- Lies on a row of eight battery cells, parts their live links and guides the sense leads. 8,000 a year.
- Datum: middle of the row; heights from the cells' shoulders.
- Cells: 160 mm wide, pitch 51.5. Pole seats, 24 across, at ±60. Vents on the middle line, 14 along the row and 24 across.
- Links: aluminium, 30 wide, from 3 to 5 high. Between joined poles they arch, with 7 mm beneath.
- Above: a steel bar, 62 wide, its gas duct 27 wide inside. Its two 16 mm brims stand at height 4 and press a foam seal that needs 2 mm. A shock sends 4.0 kN up through this joint.
- End plates: 411 apart, rising to 4.
- Side liners: 0.5 thick, up to 5.5 below the shoulders.
- Leads need ties at ±36, between all cells.
- The next row is 171.5 away. Vent gas is hot.

One moulding per row can carry windows, barriers and tie points together, and 8,000 a year pays for a mould. PC-ABS V0 insulates and does not go on burning after a cell has vented.

- **Plate, 2 mm.** It fills what the seal leaves under the bar. In a shock the brims press it with 4,000 / (2 × 16 × 410) = 0.3 MPa.
- **Windows.** The 26 mm squares leave 1 mm round the pole seats. The vent slots, 26 × 18 mm, clear the vents and stay inside the 27 mm duct.
- **Ribs, 3.5 mm high.** They end 0.5 mm above the flat links and 1.5 mm below the arches. At 36 mm they are longer than a link is wide.
- **Skirts, 4 mm deep.** They centre the holder on the cells and stop 1.5 mm above the side liners.
- **Length, 409.8 mm.** That gives 0.6 mm at each end plate.
- **Fourteen tie eyes.** The plate is open beneath them, so the mould's core forms them from below and no slides are needed.

The model, in build123d:

```python
"""Cell holder. Lies on a row's shoulders: ribs part the links, windows clear poles and vents, eyes take the ties."""

from build123d import *

HEIGHT = 163
DRAFT = 1
CELL_T = 50
CELL_W = 160
CELL_R = 3
POLE_SPAN = 120
ROW_CELLS = 8
SEPARATOR_T = 0.25
PAD_GAP = 1.5
CELL_PITCH = CELL_T + PAD_GAP
CELL_XS = [CELL_PITCH * (k - (ROW_CELLS - 1) / 2) for k in range(ROW_CELLS)]
GAP_XS = [x + CELL_PITCH / 2 for x in CELL_XS[:-1]]
ROW_L = ROW_CELLS * CELL_PITCH - PAD_GAP + 2 * SEPARATOR_T
HOLDER_T, HOLDER_PLAY, SKIRT_H, RIB_T, RIB_H, RIB_ROOT_R = 2, 0.6, 4, 1.4, 3.5, 0.6
HOLDER_L = ROW_L - 2 * HOLDER_PLAY
POLE_WINDOW, POLE_RIB_L, VENT_WINDOW = 26, 36, (26, 18)
EYE, EYE_OPENING, EYE_OFFSET = (10, 3, 4), (6, 2.4), 36  # tie eyes for the sense leads
SIDES = (-1, 1)
EYES = [(x, s * EYE_OFFSET) for x in GAP_XS for s in SIDES]


def long_edges(builder, axis, at):
    """The edges that lie at this level and are longer than half of HEIGHT, the height of the module's case."""
    return builder.edges().filter_by_position(axis, at - 0.01, at + 0.01).filter_by(lambda edge: edge.length > HEIGHT / 2)


def eye_openings():
    """The windows under the tie eyes, through which the mould's core forms them."""
    with BuildPart() as openings:
        with BuildSketch():
            with Locations(*EYES):
                Rectangle(EYE_OPENING[0], EYE_OPENING[0])
        extrude(amount=HOLDER_T + EYE_OPENING[1], taper=3 * DRAFT)
    return openings.part


top = Plane.XY.offset(HOLDER_T)
width = CELL_W + 2 * (RIB_ROOT_R + HOLDER_T)
with BuildPart() as holder:
    with BuildSketch():
        Rectangle(HOLDER_L, width)
        with GridLocations(CELL_PITCH, POLE_SPAN, ROW_CELLS, 2):
            RectangleRounded(POLE_WINDOW, POLE_WINDOW, CELL_R, mode=Mode.SUBTRACT)
        with GridLocations(CELL_PITCH, 0, ROW_CELLS, 1):
            SlotOverall(*VENT_WINDOW, rotation=90, mode=Mode.SUBTRACT)
    extrude(amount=HOLDER_T)
    with BuildSketch():
        with GridLocations(0, width - HOLDER_T, 1, 2):
            Rectangle(HOLDER_L, HOLDER_T)
    extrude(amount=-SKIRT_H, taper=DRAFT)
    fillet(long_edges(holder, Axis.Z, 0).filter_by(Axis.X).sort_by(Axis.Y)[1:-1], RIB_ROOT_R)
    with BuildSketch(top):
        with GridLocations(CELL_PITCH, POLE_SPAN, ROW_CELLS - 1, 2):
            Rectangle(RIB_T, POLE_RIB_L)
    extrude(amount=RIB_H, taper=DRAFT)
    fillet(holder.edges(Select.LAST).group_by(Axis.Z)[0].sort_by(Axis.X).sort_by(Axis.Y), RIB_ROOT_R)
    with BuildSketch(top):
        with Locations(*EYES):
            Rectangle(*EYE[:2])
    extrude(amount=EYE[2], taper=DRAFT)
    fillet(holder.edges(Select.LAST).filter_by_position(Axis.Y, -POLE_SPAN / 2, POLE_SPAN / 2).group_by(Axis.Z)[0], RIB_ROOT_R)
    add(eye_openings(), mode=Mode.SUBTRACT)

result = holder.part
```
